A robot's turret turns ±170° on its pedestal at up to 165°/s, and the wires rise through the middle of a grease-filled gearbox; this part keeps the grease away from them. Heights count from its seat, the floor of a 96 mm recess 12 mm deep in the pedestal, with a 60 mm hole, an O-ring of 67 mm mean diameter and four M5 threads on an 80 mm circle. Above the recess the gearbox leaves a 71 mm hole, and from 83 to 135 mm a sleeve of 63.4 mm bore spins at about 1,000 rpm. The turret carries a 62 mm lip seal at 138 to 145 mm, which is pushed on from above. The wires form a bundle of about 19 mm that twists and wanders, and want at least 48 mm of clear width. We need 1,500 a year.

The part stands still while seal and sleeve turn round it, so it carries almost no load. What counts is a round, hard-wearing surface. I turn it from C45 and grind the outside to 62 mm, the seal's size. One diameter over the whole stem also passes the spinning sleeve with 0.7 mm to spare all round.

A 55 mm bore leaves a 3.5 mm wall and gives the bundle more than the width it asks for. The flange is 95.96 mm across, which centres it in the recess, and it covers the O-ring. It is 5 mm thick: with 5 mm screw heads on top it stays 2 mm below the gearbox.

The part is 148 mm long over all. Its last 2.7 mm taper at 20° a side to 60 mm, so the seal's lip rides up instead of catching on an edge. The taper starts at 145.3 mm, just above the seal.

The model, in FreeCAD:

```python
"""J1 cable tube."""

import math
import FreeCAD as App
import Part
from FreeCAD import Vector

Z = Vector(0, 0, 1)
LEAD_IN = 0.6
SLIP = 0.04
CLEARANCE = {3: 3.4, 4: 4.5, 5: 5.5, 6: 6.6, 8: 9, 10: 11, 16: 18}
SEAL_CONE = 20  # degrees: a shaft's end leads into its lip seal on a cone whose edge is polished round

J1_SEAL = (62, 80, 7)  # bore, outside, width


def polar(r, angle):
    return r * math.cos(math.radians(angle)), r * math.sin(math.radians(angle))


def spaced(count, start=0):
    return [start + 360 * k / count for k in range(count)]


def circle_of(diameter, angles, z=0):
    """Points of a bolt circle about z."""
    return [Vector(*polar(diameter / 2, a), z) for a in angles]


def turned(corners):
    """A body of revolution about z through corners (r, z)."""
    points = [Vector(r, 0, z) for r, z in corners]
    face = Part.Face(Part.makePolygon(points + points[:1]))
    return face.revolve(Vector(0, 0, 0), Z, 360)


J1_TUBE_BOLTS = (80, spaced(4))
J1_TUBE_FLANGE = 5
J1_TRACK = (J1_SEAL[0], J1_TUBE_FLANGE, 148)

flange_r = (96 - SLIP) / 2
track_r = J1_TRACK[0] / 2
bore_r = 55 / 2
end = J1_TRACK[2]

# The far end, tapered until it is so much under the seal's track.
under = 2
taper = round(under / 2 / math.tan(math.radians(SEAL_CONE)), 1)

outside = [
    (flange_r - LEAD_IN, 0),
    (flange_r, LEAD_IN),
    (flange_r, J1_TUBE_FLANGE - LEAD_IN),
    (flange_r - LEAD_IN, J1_TUBE_FLANGE),
    (track_r, J1_TUBE_FLANGE),
    (track_r, end - taper),
    (track_r - under / 2, end),
]
inside = [
    (bore_r + LEAD_IN, 0),
    (bore_r, LEAD_IN),
    (bore_r, end - LEAD_IN),
    (bore_r + LEAD_IN, end),
]
blank = turned(outside + inside[::-1])

over = 0.5  # how far each cut runs past the flange
cuts = [
    Part.makeCylinder(CLEARANCE[5] / 2, J1_TUBE_FLANGE + 2 * over, p, Z)
    for p in circle_of(*J1_TUBE_BOLTS, z=-over)
]

result = blank.cut(cuts)
Part.show(result)
```
